On the inner end of a vehicle's wheel axle, a bevel gear and the bearing behind it must be held against a shoulder, even when the wheel skids and about 14 kN pulls along the axle. The gear offers a flat seat in a recess 48 mm wide and 6 mm deep, round a 32 mm bore; the axle ends 1 mm below that seat with three M8 threads on a 17 mm circle, and a fixed cover stands 17 mm above it. This happens in gear oil, in 500 units a year.

Three M8 screws clamp with about 50 kN, well over the 14 kN that pulls, so the joint never opens. The plate is a disc of 44 mm that drops into the recess and rests on the gear outside its bore. Since the axle ends 1 mm lower, the whole clamping force goes into the gear.

That also makes the plate a bridge: the screws pull at 8.5 mm radius, and the support begins at about 16.5. For a 6 mm disc the plate formula gives some 740 MPa, about twice what untreated C45 bears. So it is turned from C45 bar, drilled, then hardened and tempered to about 38 HRC, where it yields at some 1,000 MPa. At 6 mm it lies flush with the gear's back, and the 8 mm screw heads still clear the cover by 3 mm.

The part in OpenSCAD (millimetres):

```openscad
// Clamp plate.

$fn = 96;

eps = 0.01;

CLEAR_8 = 9;

function polar(radius, angle) = [radius * cos(angle), radius * sin(angle)];

function circle_of(radius, count, start = 0) =
    [for (k = [0 : count - 1]) polar(radius, start + 360 * k / count)];

CLAMP_D = 44;
CLAMP_T = 6;
CLAMP_CHAMFER = 0.5;
CLAMP_HOLES = circle_of(8.5, 3, 60);
CLAMP_SECTION = [
    [0, 0],
    [CLAMP_D / 2 - CLAMP_CHAMFER, 0],
    [CLAMP_D / 2, CLAMP_CHAMFER],
    [CLAMP_D / 2, CLAMP_T - CLAMP_CHAMFER],
    [CLAMP_D / 2 - CLAMP_CHAMFER, CLAMP_T],
    [0, CLAMP_T]
];

module plate() {
    difference() {
        rotate_extrude()
            polygon(CLAMP_SECTION);
        for (p = CLAMP_HOLES)
            translate([p[0], p[1], -eps])
                cylinder(d = CLEAR_8, h = CLAMP_T + 2 * eps);
    }
}

plate();
```
